An e-paper glass, 91 × 77 × 1.2 mm and 16 g, sits in a plastic pocket that leaves 1 mm all round its edges. No hard plastic may touch the glass, and in a fall a sideways knock must reach it softly.

The part you design holds it at eight places, two on each side. With the glass's edge as datum, the pocket's wall is 1.0 to 1.1 mm outward. The pocket leaves 0.6 mm in front of the glass's face, and the carrier is 2.1 mm behind its back. The pieces are put on before the glass is laid in from behind, and must stay on while it is handled. That makes 160,000 a year, so the unit price counts.

A soft channel that grips the edge does the whole job, and its section is the same all along. It can therefore be cut from extruded silicone profile in 10 mm lengths, with no mould.

The slot is 1.0 mm wide for the 1.2 mm glass, so the channel holds on by itself during assembly. Its lips lap 1 mm over each face. They are 0.6 mm thick, just what the pocket leaves in front. Outside the edge there is 1 mm of silicone, which fills the gap to the pocket's wall and takes a sideways knock. The two outer corners are cut back 0.3 mm and lead the glass into the pocket. The section is symmetrical, so a piece can't be put on the wrong way round.

CAD program (build123d, mm):

```python
"""Glass cushion. A length of soft channel that grips the glass's edge, so that nothing hard touches it; x points outward."""

from build123d import *

PANEL_T = 1.2
CUSHION_T, CUSHION_L, CUSHION_LAP, CUSHION_LIP = 1, 10, 1, 0.5

slot, outer, ease = (PANEL_T - 0.2) / 2, PANEL_T / 2 + CUSHION_LIP, 0.3
with BuildPart() as cushion:
    with BuildSketch():
        Polygon((0, 0), (0, slot), (-CUSHION_LAP, slot), (-CUSHION_LAP, outer), (CUSHION_T - ease, outer), (CUSHION_T, outer - ease), (CUSHION_T, 0), align=None)
        mirror(about=Plane.XZ)
    extrude(amount=CUSHION_L / 2, both=True)

result = cushion.part
```
